Where a drone's arm folds, a 4 mm cable leaves a 15 mm square aluminium tube with a 1 mm wall and must not rub on the tube's cut edge. From the tube's end and axis: a notch in the bottom wall ends 20.5 mm along, and above it run two metal webs 4.6 mm apart. Farther out the cable's underside runs 2.9 mm below the axis. Toward the tube's end it dips to the hinge axis, 10 mm along and 13.5 mm below, and it flexes there each time the arm folds by 90 degrees. Four per aircraft, 480 a year.

The cable needs a smooth ramp in a gap of 4.6 mm, with no load but its own bending. Printed PA12 is slippery, doesn't cut the sleeve and insulates it from the tube.

The block is 4.3 mm wide, which leaves 0.15 mm a side for adhesive between the webs. Its foot is stepped. The main part stands on the tube's floor, and a 0.9 mm lip drops in front of the notch's edge, so the cable can't reach the cut metal. The step also sets the block's position along the tube while it is bonded.

The top lies 3.2 mm below the axis, 0.3 mm under the straight cable. Toward the hinge it falls away over a 5 mm radius and then a 2 mm one, so the cable bends over a curve and not over a corner.

The model, in CadQuery:

```python
"""Harness saddle. Keeps the harness off the tube's edge, and sends its bow down between the socket's webs."""

import cadquery as cq

GLUE = 0.1  # bond line
ARM, ARM_WALL = 15, 1
NOTCH_END = 20.5
LANE = 4.6
SADDLE_NOSE, SADDLE_END, SADDLE_TOP = 19.6, 26.5, -3.2

SIDE = "XZ"  # an arm's side view; offsets from it run along -y

floor, half = ARM_WALL - ARM / 2, LANE / 2 - 1.5 * GLUE
saddle = (
    cq.Workplane(SIDE)
    .polyline([
        (SADDLE_NOSE, -ARM / 2),
        (NOTCH_END, -ARM / 2),
        (NOTCH_END, floor),
        (SADDLE_END, floor),
        (SADDLE_END, SADDLE_TOP),
        (SADDLE_NOSE + 3, SADDLE_TOP),
        (SADDLE_NOSE, SADDLE_TOP - 3),
    ])
    .close()
    .extrude(half, both=True)
)
for x, z, r in [
    (SADDLE_END, SADDLE_TOP, 1),
    (SADDLE_NOSE + 3, SADDLE_TOP, 5),
    (SADDLE_NOSE, SADDLE_TOP - 3, 2),
]:
    saddle = saddle.edges(cq.selectors.NearestToPointSelector((x, 0, z))).fillet(r)

result = saddle
```
